- Joins a front castor to the sprung rocker that also carries a drive wheel, on an indoor robot. One on each side, mirrored: 2,400 a year.
- Datum: the rocker's middle plane and the drive wheel's axis.
- Rocker: a level step, 28 mm wide, from 100 to 135 mm ahead of the axis, with four M5 threads 7 mm either side of the plane, 108 and 128 mm ahead. A wall rises at 100 mm.
- Castor: top plate 77 x 67 mm, holes on 61.5 x 51.5 mm (the longer across), for M8 screws from below. Its centre is 186 mm ahead and 9 mm inboard, and its top is level with the step.
- The castor swivels freely with 30 mm trail.
- Load: 220 N standing. Allow three times that at sills.
- A fixed bridge stands 55 mm inboard of the plane.

Step and castor top are level, so a flat plate lying on both does the job. It is laser-cut from S235, then drilled and tapped in a jig and zinc plated.

The worst load is 660 N with the castor wheel swung forward, 216 mm ahead of the axis and 88 mm beyond the front M5 row. There the plate is 53 mm wide, 42 net of the holes. At 8 mm thick that gives 58,000 / 451 = 129 MPa, against a yield of 235. At 6 mm it would be about 229, with no margin left.

The same 8 mm gives the castor's M8 screws six turns of thread, so no nuts are needed on top. The outline widens from 44 mm at the rocker to an 80 x 70 mm pad, set 9 mm inboard. With plain through holes and threads, the plate turned over serves the opposite side.

The part in CadQuery (millimetres):

```python
"""Castor arm. The right one, about its middle plane; turned over, it is the left one."""

import cadquery as cq

M5_CLEAR = 5.5
CASTOR_BOLTS = (61.5, 51.5)
FRONT_CASTOR = (134, -186)
ROCKER_X = 143
NOSE_Y = -100
ARM_T, ARM_ROOT_W, ARM_NECK_Y, ARM_PAD, ARM_R = 8, 44, -120, (80, 70), 8
ARM_BOLTS = [(x, y) for x in (-7, 7) for y in (-128, -108)]

ARM_CASTOR = (FRONT_CASTOR[0] - ROCKER_X, FRONT_CASTOR[1])

(x, y), (a, b), root, heel = ARM_CASTOR, (v / 2 for v in ARM_PAD), ARM_ROOT_W / 2, NOSE_Y - 1
outline = [(root, heel), (-root, heel), (-root, ARM_NECK_Y), (x - a, y + b), (x - a, y - b), (x + a, y - b), (x + a, y + b), (root, ARM_NECK_Y)]

arm = (
    cq.Workplane("XY")
    .polyline(outline)
    .close()
    .extrude(ARM_T / 2, both=True)
    .edges("|Z")
    .fillet(ARM_R)
    .faces(">Z")
    .workplane(origin=(0, 0, 0))
    .pushPoints(ARM_BOLTS)
    .hole(M5_CLEAR)
    .center(*ARM_CASTOR)
    .rarray(*CASTOR_BOLTS, 2, 2)
    .hole(8)
)

result = arm
```
